Cover for a small electronics box on a tightening tool, 200 a year.

The box is open at the top, 45 mm long, 31.6 mm wide and 20 mm high, with 0.8 mm chamfers along its long upper edges. It has closed walls all round. Each long side has two M3 threads, 12.5 mm to either side of the middle and 16 mm above the base. The screws are M3 x 5 button heads and the wall behind them is 3.8 mm thick, so they must not go in further than that.

The cover has to keep out knocks and drips and help to screen the circuit. Fitters take it off with the tool in place, from above. A cable gland sits in one end wall and a screening screw in the other, so leave both ends free. Nothing may stand more than 5 mm above the box.

Screws on the long sides and free ends lead to a plain U of sheet that drops over the box from above. Two bends make it, with no welding and no tool of its own.

The sheet is DC01 steel, 1.2 mm thick. This thickness leaves 3.8 mm of an M3 x 5 screw for the wall, and mild steel takes the tight 0.8 mm inside bend that sits over the box's chamfers. Black paint protects it, but it also insulates, and a cover without sure contact to the aluminium box screens poorly. So a serrated M3 lock washer must go under each screw head: its teeth bite through the paint to the steel, and the screw carries the contact into the box's thread. The washer takes 0.4 mm of the 3.8 mm, and the 3.4 mm left in the wall is still more than the screw's diameter.

- **Width:** 32.0 mm inside, so it slides on with 0.2 mm per side even when painted; 34.4 mm outside.
- **Height and length:** the sides run down the full 20 mm and the top is 45 mm long, flush with both end walls.
- **Holes:** four of 3.4 mm. Their edges lie only 1.5 mm from the bend, where bending would pull them oval, so they are drilled afterwards.

There is no gasket, so the cover sheds drips but does not seal.

CAD program (build123d, mm):

```python
"""Lid."""

from build123d import *

CLEAR = {2.5: 2.9, 3: 3.4, 4: 4.5, 5: 5.5, 6: 6.6, 8: 9.0}
BOX_L = 45
BOX_H = 20
LID_W = 34.4
LID_T = 1.2
LID_R = 0.8
LID_SCREW_X = 12.5
LID_SCREW_Z = 16

with BuildPart() as lid:
    with BuildSketch(Plane.YZ) as section:
        Rectangle(LID_W, BOX_H + LID_T, align=(Align.CENTER, Align.MIN))
        fillet(section.vertices().group_by(Axis.Y)[-1], LID_R + LID_T)
        with BuildSketch(mode=Mode.SUBTRACT) as inside:
            Rectangle(LID_W - 2 * LID_T, BOX_H, align=(Align.CENTER, Align.MIN))
            fillet(inside.vertices().group_by(Axis.Y)[-1], LID_R)
    extrude(amount=BOX_L / 2, both=True)
    with Locations([Pos(x, 0, LID_SCREW_Z) * Rot(90, 0, 0) for x in (-LID_SCREW_X, LID_SCREW_X)]):
        Hole(CLEAR[3] / 2)

result = lid.part
```
